- Cover for the handle of an air nailer, held in one hand, often gloved, outdoors and with oily air about. It keeps the palm off cold metal and must not creep or turn.
- Datum: x rearward from the tool's drive axis, z along it.
- Aluminium handle, an oval: at x 94, 31 mm wide from z 204.4 to 244.6; at x 124, 32.4 mm wide from z 204.6 to 246.4; at x 148, 34.4 mm wide from z 204 to 246.6.
- The tool's barrel ends at about x 43, but a rib down its back, 28 mm wide, reaches x 54; the handle's heel widens from x 168.5.
- From x 150 to the heel a web, 8 mm wide, stands under the handle. Its lower edge is at z 199 at x 150 and z 193.5 at x 157, and lower still behind that.
- Under the handle a trigger valve housing, 26 mm wide, hangs down to z 195 between x 50 and 90. Most of it stays uncovered.
- Quantity: 8,000 a year.

A slipped-on sleeve could turn and would not pass the widened heel, so I mould TPE straight onto the handle, with the casting as the insert. It then needs no glue or clips.

The skin is about 2 mm at the sides, a little more on top, and 5 to 10 mm below, where the fingers pull. That brings the oval to about 49 mm deep and 36 mm wide behind the trigger. At the front the lower edge slants from z 215 at the barrel to z 197 at x 91, which leaves most of the valve housing free. The skin ends at x 168, before the heel. Over the web under the handle it thins to about 1.5 mm at x 154, and from about x 156 the web's lower edge stands bare.

Five loops of rib stand 1.1 mm proud over the back for a gloved palm, with their edges bevelled by 0.8 mm. A shallow crease follows the hollow for the fingers. The mould parts on the handle's middle plane.

The model, in build123d:

```python
"""Grip."""

from functools import cache
from math import cos, radians, sin
from build123d import *

CUT, KEEP = Mode.SUBTRACT, Mode.INTERSECT
FOOT = 124
DECK = 257
STOCK = 0.5  # on machined faces of die castings
EAR = 16.5
BOSS = 13
HANDLE_Z = 226
HANDLE_END = 191
RIB_X, RIB_PITCH, RIB_L, RIB_W, RIB_Z = 81.7, 20.5, 15.3, 3, 214.3
ANGLE = 30
MAG_Z = 95
COS, SIN = cos(radians(ANGLE)), sin(radians(ANGLE))
BODY = [(FOOT - STOCK, -37.3, 36.4, 36.5, 2.7, 2.7), (151, -41.5, 38.5, 39, 2.25, 2.3), (188, -46, 42, 42.3, 2, 2.1), (223, -50, 43.5, 43.3, 2, 2.1), (DECK + STOCK, -52, 44, 43.6, 2, 2.1)]
COLLAR = [(195, -49, 41, 43, 2.3, 2.9), (232, -52.6, 42.8, 44.2, 2.4, 3.15), (DECK + STOCK, -53.7, 43.4, 44.6, 2.4, 3.2)]
GRIP = [(52, 186, 244, 18.6, 4.5, 2.8), (66, 187, 244.4, 18.2, 4.2, 2.7), (80, 191.5, 245.5, 17.8, 4.2, 2.6), (94, 197.5, 246.8, 17.6, 3.6, 2.5), (108, 199.4, 248.1, 17.8, 2.6, 2.5),
        (124, 199.6, 249, 18.2, 2.2, 2.5), (140, 199, 249, 18.8, 2.1, 2.5), (154, 194.3, 248.6, 19.6, 1.9, 2.5), (169, 182, 248.1, 20.8, 1.7, 2.5)]
GRIP_BLEND = [(54.5, 215, 253.2, 17.5, 2, 3.6), (57, 215, 246.9, 17.5, 2, 3.3), (61.5, 215, 243.9, 17.5, 2, 2.8)]
HANDLE = [(40, 204, 241.8, 15.8, 3, 2.8), (66, 204, 242.4, 15.8, 3, 2.7), (94, 204.4, 244.6, 15.6, 2.4, 2.4), (124, 204.6, 246.4, 16.2, 2.1, 2.3), (148, 204, 246.6, 17.2, 2, 2.3), (170, 202, 246.6, 19.3, 2, 2.3)]
HEEL = [(168.5, 190, 247.1, 19.8, 1.7, 2.3), (171.5, 191, 246.9, 23.5, 1.7, 2.2), (174.5, 192, 246.7, 25.5, 1.7, 2.1), (208, 200, 244.6, 25.5, 2.3, 2.1)]
SEAM = [(173.5, 249), (HANDLE_END, 218), (HANDLE_END, 180)]


def mag(x, depth):
    """The layout point at x that lies so deep under the magazine's top edge."""
    return x, MAG_Z + (x * SIN - depth) / COS


def outline(points):
    """A face through (u, v) corners; a third number rounds that corner."""
    clockwise = sum((b[0] - a[0]) * (b[1] + a[1]) for a, b in zip(points, points[1:] + points[:1])) > 0
    with BuildSketch() as sketch:
        Polygon(*[p[:2] for p in points][::-1 if clockwise else 1], align=None)
        for p in points:
            if len(p) > 2:
                fillet(sketch.vertices().sort_by_distance(p[:2])[0], p[2])
    return sketch.face()


def box(u0, v0, u1, v1, *radius):
    return [(u0, v0, *radius), (u1, v0, *radius), (u1, v1, *radius), (u0, v1, *radius)]


def prism(points, plane, height, taper=0):
    """The outline on a plane, extruded and narrowing by the draft."""
    with BuildPart() as part:
        extrude(outline(points), abs(height), (0, 0, 1))
        if taper:
            draft(part.faces().sort_by(Axis.Z)[1:-1], Plane.XY, taper)
    return plane * (part.solid() if height > 0 else part.solid().mirror(Plane.XY))


def slab(points, y0, y1, taper=0):
    """A side outline (x, z), true at y0."""
    return prism(points, Plane.XZ.offset(-y0), y0 - y1, taper)


def both(points, half, taper=1):
    """A side outline drafted both ways from the middle plane."""
    near = slab(points, 0, -half, taper)
    return near.fuse(near.mirror(Plane.XZ))


def plan(points, z0, z1, taper=0):
    """A plan outline (x, y), true at z0."""
    return prism(points, Plane.XY.offset(z0), z1 - z0, taper)


def section(row, along="Z", grow=0, lean=0):
    """A smooth oval round the drive axis, or round the handle's axis."""
    at, low, high, half, *fullness = row
    middle, points = (0 if along == "Z" else HANDLE_Z), []
    for step in range(24):
        c, s = -sin(radians(15 * step)), cos(radians(15 * step))
        n = fullness[c > 0]
        r = (abs(c) ** n + abs(s) ** n) ** (-1 / n)
        a, y = middle + r * c * (grow + (high - middle if c > 0 else middle - low)), r * s * (half + grow)
        points.append((a, y, at + lean * a) if along == "Z" else (at, y, a))
    ways = [(Vector(points[(i + 1) % 24]) - Vector(points[i - 1])) / 2 for i in range(24)]
    return Wire([Edge.make_spline([points[i % 24] for i in range(a, a + 7)], [ways[a], ways[(a + 6) % 24]], parameters=list(range(7)), scale=False) for a in (2, 8, 14, 20)])


def lofted(rows, along="Z", grow=0, ruled=False):
    return Solid.make_loft([section(row, along, grow) for row in rows], ruled)


PANEL = Plane((0, -41.2, DECK), x_dir=(1, 0, 0), z_dir=(0, -1, -0.062))


@cache
def housing_outside():
    with BuildPart() as shape:
        add(lofted(BODY))
        # Collars round the cap screws
        collar = lofted(COLLAR)
        add(collar & both([(-60, 262), (-16, 262), (-16, 220), (-60, 240.8)], 50))
        add(collar & both([(19, 262), (50, 262), (50, 225), (40, 193.5), (19, 203.5)], 50))
        # Side panels, recessed at the top
        panel = prism([(-22, 25), (24, 25), (24, -121.5), (-22, -101, 20)], PANEL.offset(-4), 12, 35)
        recess = prism([(-15.5, 25), (17.2, 25), (17.2, -32.5), (-15.5, -17, 17)], PANEL.offset(7), -7, 30)
        label_seat = slab([(-12.1, 236, 2), (15.4, 225, 11), (15.4, 152, 1.5), (-12.1, 164, 13)], -50, -30) - lofted(BODY, grow=2.8)
        panel = (lofted(BODY, grow=3.2) & panel) - recess - label_seat
        add([panel, panel.mirror(Plane.XZ)])
        # Front guard with two pockets
        guard = both([(-60, 223.4), (-37, 223.4, 9), (-35.3, 151.3, 5), (-60, 151.3)], 36, 2)
        for low, high, rear in ((188.4, 217.6, -42), (156, 185.6, -40.6)):
            pocket = slab([(-65, high), (rear, high, 2.5), (rear + 0.8, low, 2.5), (-65, low)], -30, 0, 1.5)
            guard -= [pocket, pocket.mirror(Plane.XZ)]
        add(lofted(BODY, grow=2) & guard)
        # Rear rib, trigger ears and valve boss
        spine = both([(30, DECK + STOCK + 2), (54, DECK + STOCK + 2), (54, 177, 30), (52, 158.6), (39.2, 152.2, 8), (37, 138), (30, 138)], BOSS + 1, 1.5)
        add(spine)
        add(both([(41.8, 207.2, 4), (54.6, 207.2, 2), (54.6, 180), (52.9, 164, 3), (39.6, 164, 4)], EAR, 1.5))
        add(both([(50, 224), (50, 195), (87.6, 195), (90, 197.4), (86, 206), (86, 224)], BOSS, 1.5) & plan([(40, -14), (80, -14), (92, -6), (92, 6), (80, 14), (40, 14)], 190, 230))
        # Handle, its heel and the foot over the magazine
        add(lofted(HANDLE, "X"))
        add(lofted(HEEL, "X", ruled=True))
        add(both([(150, 210), (150, 199), (157, 193.5), (160.5, 187.5), (180, 199), (180, 210)], 4, 2))
        add(under_handle(), mode=CUT)
        add([beyond_seam(), plan(box(-60, -50, 60, 50), DECK + STOCK, 270)], mode=CUT)
    return shape.solid()


def under_handle(parting=0):
    """Room for the magazine under the handle's heel, drafted away from the parting."""
    near = slab([mag(150, -0.9), mag(240, -0.9), (240, 160), (150, 160)], parting - 38, parting, 1)
    return near.fuse(near.mirror(Plane.XZ.offset(-parting)))


def beyond_seam():
    return slab([*SEAM, (240, 180), (240, 249)], -30, 30)


def bevelled(rib):
    flanks = [face for face in rib.faces() if face.geom_type != GeomType.BSPLINE]
    return rib.chamfer(0.8, None, [edge for face in flanks for edge in face.edges() if edge.geom_type != GeomType.LINE])


@cache
def grip_outside():
    with BuildPart() as shape:
        add(lofted(GRIP, "X"))
        saddle = plan([(36, -17.8), (55.6, -19.2, 7), (55.6, 19.2, 7), (36, 17.8)], 200, 253.6)
        add(saddle)
        add(lofted(GRIP_BLEND, "X", ruled=True))
        # Five loops of rib over the back of the handle
        proud = lofted(GRIP, "X", grow=1.1)
        loops = [slab([(61.4, 260), (61.4, 221, 6), (76.5, 212.5, 2.5), (76.5, 260)], -25, 25) - slab([(64.4, 260), (64.4, 222.8, 3), (73.5, 217.6, 0.6), (73.5, 260)], -25, 25)]
        for x in (RIB_X + i * RIB_PITCH for i in range(4)):
            loops.append(slab(box(x, RIB_Z, x + RIB_L, 270, 5), -25, 25) - slab(box(x + RIB_W, RIB_Z + RIB_W, x + RIB_L - RIB_W, 275, 2), -25, 25))
        add([bevelled((proud & loop).solid()) for loop in loops])
        # Crease along the fingers' hollow
        crease = slab([(84, 196), (95, 204, 20), (131, 207.2, 100), (150, 204, 30), (166, 196), (165, 194.4), (149.5, 202.2, 28), (131, 205.4, 98), (95.6, 202.2, 18), (85, 194.4)], -25, 25)
        add(crease - lofted(GRIP, "X", grow=-0.5), mode=CUT)
        add(slab([(41.5, 260), (41.5, 215.3, 14), (91.3, 196.7), (91.3, 185), (155, 185), (155, 193.8), (167.8, 201, 12), (167.8, 260)], -30, 30), mode=KEEP)
    return shape.solid()


with BuildPart() as grip:
    add(grip_outside())
    add(housing_outside(), mode=CUT)

result = grip.solids().sort_by(SortBy.VOLUME)[-1]
```
